An underwater gripper is shut by a short hydraulic cylinder, and this is its piston, one a year. It moves 10 mm in a honed titanium bore of 60 mm, between two end faces 34 mm apart, and 3 mm ports enter the bore 2 mm from each face; water-glycol at 207 bar acts on either side. The piston pulls a 28 mm rod that ends in a shoulder and an M20x1.5 stud 23 mm long, of which the last 20 mm are threaded, and the joint between them must not leak; the rod also brings some side load from the jaws.

The pull on the rod is 20.7 × π/4 × (60² − 28²) = 45.8 kN. The stroke leaves 24 mm for the piston's length, so rod thread, seal and guides all have to share it.

An M20x1.5 thread runs right through; over 20 mm of engagement, with bronze in about 70% of the cylinder round the stud's crests, it bears about 45,800 / (0.7 × π × 20 × 20) = 52 MPa in shear. At the rod's end a recess of 21 by 3 mm holds an O-ring round the stud, which seals the thread.

Outside, a seal groove 4.2 mm wide lies in the middle, with a guide ring groove of 4 mm on each side. The guide rings take the side load and keep the 59.6 mm body off the bore. They lie 4 mm from each end, so they stop short of the ports, and the chamfered ends let fluid in when the piston rests against a face.

Phosphor bronze will not gall on titanium if it does touch. The piston is turned, with two 6 mm holes for a pin spanner.

The part in CadQuery (millimetres):

```python
"""Jaw piston."""

import cadquery as cq

PISTON_SEAL = (11, 4.2)
GUIDE_RING = (3, 4)
JAW_RINGS_AT = (4, 16)
bore, stud, piston = 60, 20, 24


def piston_groove(d, bore, size, z):
    """The corners of a groove in a piston of diameter d, from z on."""
    return [(d, z), (bore - size[0], z), (bore - size[0], z + size[1]), (d, z + size[1])]


d, (first, second) = bore - 0.4, JAW_RINGS_AT

# corners (diameter, z)
profile = [
    (stud, 0), (d - 4, 0), (d, 2),
    *piston_groove(d, bore, GUIDE_RING, first),
    *piston_groove(d, bore, PISTON_SEAL, (piston - PISTON_SEAL[1]) / 2),
    *piston_groove(d, bore, GUIDE_RING, second),
    (d, piston - 2), (d - 4, piston), (stud, piston),
]

result = (
    cq.Workplane("XZ")
    .polyline([(diameter / 2, z) for diameter, z in profile])
    .close()
    .revolve(360, (0, 0, 0), (0, 1, 0))
    # for the O-ring round the rod's neck
    .copyWorkplane(cq.Workplane("XY", origin=(0, 0, piston)))
    .circle((stud + 1) / 2)
    .cutBlind(-3)
    # for a pin spanner
    .copyWorkplane(cq.Workplane("XY"))
    .polarArray((bore - 22) / 2, 0, 360, 2)
    .circle(6 / 2)
    .cutBlind(8)
)
```
